Each drive wheel of the vehicle hangs on a rocking arm, and the chassis leans on that arm when its load is off centre. We want a soft support between the arm's nose and the base plate that also damps the rocking. Datum: the base plate's top, under the arm's mid-plane, level with the drive axle. The nose has a flat underside 41 mm above the plate, 19 mm wide, from 139 to 191 mm ahead of the axle. It swings 3° either way about a pivot 200 mm behind the axle, which brings it down by about 20 mm. A rubber stop ends at 130 mm ahead. The support should touch at rest and push back with 0.5 to 1 kN at full swing. It may lose contact when the nose rises. Needed: 600 a year.

The nose comes down about 20 mm within a 41 mm gap, so the material has to stand being squeezed to half its height. Solid rubber would bulge and go nearly rigid. Cellular polyurethane closes its own pores instead.

The block is 42 mm high when free, so it is squeezed 1 mm at rest and acts from the first movement. It is 42 mm long, which keeps it under the nose's flat and 15 mm clear of the rubber stop. At 25 mm thick it is wider than the 19 mm arm, so a little side error doesn't matter.

At half height, foam of 400 kg/m³ gives about 0.9 MPa. Over 42 × 19 mm that is some 720 N, to be confirmed on the first foam. The outline is cut from 25 mm sheet, with 2 mm corners, and the block is glued to the plate.

CAD program (CadQuery, mm):

```python
"""Rocker buffer at its free size, drawn lying on its side: x runs along the vehicle, y is up, z is across.

The origin is the middle of a side face: 166 mm ahead of the brief's datum, 21 mm above the plate
and 12.5 mm to the side of the arm's mid-plane.
"""

import cadquery as cq

BUFFER = (42, 42, 25)

length, width, thickness = BUFFER

result = (
    cq.Workplane("XY")
    .box(length, width, thickness, centered=(True, True, False))
    .edges("|Z")
    .fillet(2)
)
```
